This piece closes the end of a gantry's end carriage against chips and holds the buffer that stops the gantry. The carriage is 150 mm wide and 100 mm high: an inverted channel, 80 mm high with 12 mm walls, stands on a 20 mm thick plate that ends 0.5 mm back from the channel's end. From the middle of the carriage's bottom edge, the channel has M4 threads 69 mm to either side at 53 mm height, and the buffer's axis lies 48 mm to one side at 27 mm height. The buffer is 15 mm across with an M4 stud 8 mm long. At a stalled drive it pushes with 900 N. Make 160 a year.

A flat plate does both jobs. It is laser cut from 6 mm aluminium 6061-T6 to the carriage's outline, 150 x 100 mm with 2 mm corners.

The buffer pushes the plate against the carriage, so the two screws only hold it in place. The edge of the buffer is 7.5 mm from the side wall, so most of the push goes into that wall and hardly bends the cover.

The buffer's stud screws straight into the plate. Six millimetres gives one and a half diameters of M4 thread, and the stud's last 2 mm stand out at the back. The screw holes are 4.5 mm, at 69 mm either side. As the plate is flat, it can be turned over to put the buffer on the other side.

CAD program (CadQuery, mm):

```python
"""Carriage cover, lying flat. The origin is the middle of the plate, 50 above its bottom edge; y is the carriage's height."""

import cadquery as cq

BOTH = (-1, 1)
CLEAR = {3: 3.4, 4: 4.5, 5: 5.5, 6: 6.6, 8: 9, 10: 11}
TRUCK_W = 150
TRUCK_H = 100
TRUCK_WALL = 12
COVER_T, COVER_SCREW_Z, X_BUFFER = 6, 53, (48, 27)


cover = (
    cq.Workplane("XY")
    .box(TRUCK_W, TRUCK_H, COVER_T)
    .edges("|Z")
    .fillet(2)
    .faces(">Z")
    .workplane(origin=(0, 0, 0))
    .pushPoints([(s * (TRUCK_W - TRUCK_WALL) / 2, COVER_SCREW_Z - TRUCK_H / 2) for s in BOTH])
    .hole(CLEAR[4])
    .faces(">Z")
    .workplane(origin=(0, 0, 0))
    .pushPoints([(X_BUFFER[0], X_BUFFER[1] - TRUCK_H / 2)])
    .hole(4)
)

result = cover
```
